- Intermediate gear in an actuator's reduction: takes drive from one gear and passes it on at 3:1.
- Runs on a fixed 3 mm hardened pin, in two wrapped bushes 4.5 mm outside and 3 long, between faces 13.5 mm apart. Datum: the front face, z = 0.
- Driven by a 12-tooth pinion, module 0.8, profile shift +0.4, at 16.0 mm centres, from z = 5.7 to 13.3.
- Drives a 36-tooth gear, module 0.8, shift -0.4, at 19.2 mm centres, from z = 0.5 to 7.0.
- The driving shaft also has a wheel of 9.1 mm radius, from z = 0.7 to 5.7.
- A washer of 6 mm radius lies on the driven gear's axis behind that gear.
- Required reduction from the driver: 28:12.
- Torque 0.67 N m, peak 0.84; up to 900 rpm at 10% duty; greased.
- 20,000 a year.

Centres and ratios fix the teeth: 28 on the wheel and 12 on the pinion. The pinion's teeth carry 670/4.8 = 140 N over 6.5 mm at module 0.8, or 27 MPa before tooth form and some three times that at the root. That calls for steel. Pressing and sintering makes wheel and pinion as one piece, with no joint to slip, and hardening follows.

A standard 12-tooth pinion would be undercut. A shift of +0.4 avoids that and leaves 1.8 mm between the tooth roots and the 4.5 mm bore. The wheel takes -0.4, so the centres stay standard. The roots are fully round.

The gear is 13.1 mm long, which leaves 0.2 mm of end play a side. The pinion takes 7.6 mm and so covers the whole driven gear; the 5 mm wheel lies behind that gear. A hub 0.5 mm high and 8.5 across its base keeps the wheel's teeth off the wall.

The part in CadQuery (millimetres):

```python
"""Second gear. Z = 0 is the pinion's end, 0.2 mm behind the brief's datum face; the wheel and its hub lie toward +Z, to the rear."""

import math
import cadquery as cq

SEAM = 57.5
WEB_FRONT = 44
STAGE_2 = (0.8, 12, 28, 0.4)
STAGE_3 = (0.8, 12, 36, 0.4)
BACKLASH = 0.1
WHEEL_WIDTH = 5
GEAR_HUB, GEAR_HUB_D, END_PLAY = 0.5, 8.5, 0.2
COMPOUND_LENGTH = SEAM - WEB_FRONT - 2 * END_PLAY
GEAR_BUSH_D = 4.5


def polar(origin, radius, angle):
    return origin[0] + radius * math.cos(math.radians(angle)), origin[1] + radius * math.sin(math.radians(angle))


def teeth(stage, wheel, z=0):
    """Outline of a stage's pinion or wheel, with a tooth on +X; each flank is two arcs on the 20 degree involute, and under the base circle the root is fully round."""
    module, count, shift = stage[0], stage[1 + wheel], -stage[3] if wheel else stage[3]
    pressure, pitch = math.radians(20), module * count / 2
    base, root, tip = pitch * math.cos(pressure), pitch - (1.25 - shift) * module, pitch + (1 + shift) * module
    at_base = (module * (math.pi / 2 + 2 * shift * math.tan(pressure)) - BACKLASH / 2) / (2 * pitch) + math.tan(pressure) - pressure

    def half_angle(radius):
        roll = math.acos(min(base / radius, 1))
        return math.degrees(at_base - math.tan(roll) + roll)

    foot = max(base, root)
    radii = [foot + (tip - foot) * (k / 4) ** 1.5 for k in range(5)]
    outline = cq.Workplane("XY", origin=(0, 0, z)).moveTo(*polar((0, 0), foot, -half_angle(foot)))
    for k in range(count):
        middle, step = 360 * k / count, 360 / count
        rising = [polar((0, 0), r, middle - half_angle(r)) for r in radii]
        falling = [polar((0, 0), r, middle + half_angle(r)) for r in reversed(radii)]
        outline = (
            outline.threePointArc(rising[1], rising[2])
            .threePointArc(rising[3], rising[4])
            .lineTo(*falling[0])
            .threePointArc(falling[1], falling[2])
            .threePointArc(falling[3], falling[4])
            .threePointArc(
                polar((0, 0), root - 0.08 * module, middle + step / 2),
                polar((0, 0), foot, middle + step - half_angle(foot)),
            )
        )
    return outline.close()


wheel_stage = STAGE_2
pinion_stage = STAGE_3
stock = 0

wheel_top = COMPOUND_LENGTH - GEAR_HUB
pinion = teeth(pinion_stage, False).extrude(wheel_top - WHEEL_WIDTH)
wheel = teeth(wheel_stage, True, wheel_top - WHEEL_WIDTH).extrude(WHEEL_WIDTH)
hub = cq.Solid.makeCone(GEAR_HUB_D / 2, GEAR_HUB_D / 2 - GEAR_HUB, GEAR_HUB, pnt=cq.Vector(0, 0, wheel_top))
bore = cq.Workplane("XY").circle(GEAR_BUSH_D / 2 - stock).extrude(COMPOUND_LENGTH)  # seat of the wrapped bushes, H7

result = pinion.union(wheel).union(cq.Workplane(obj=hub)).cut(bore)
```
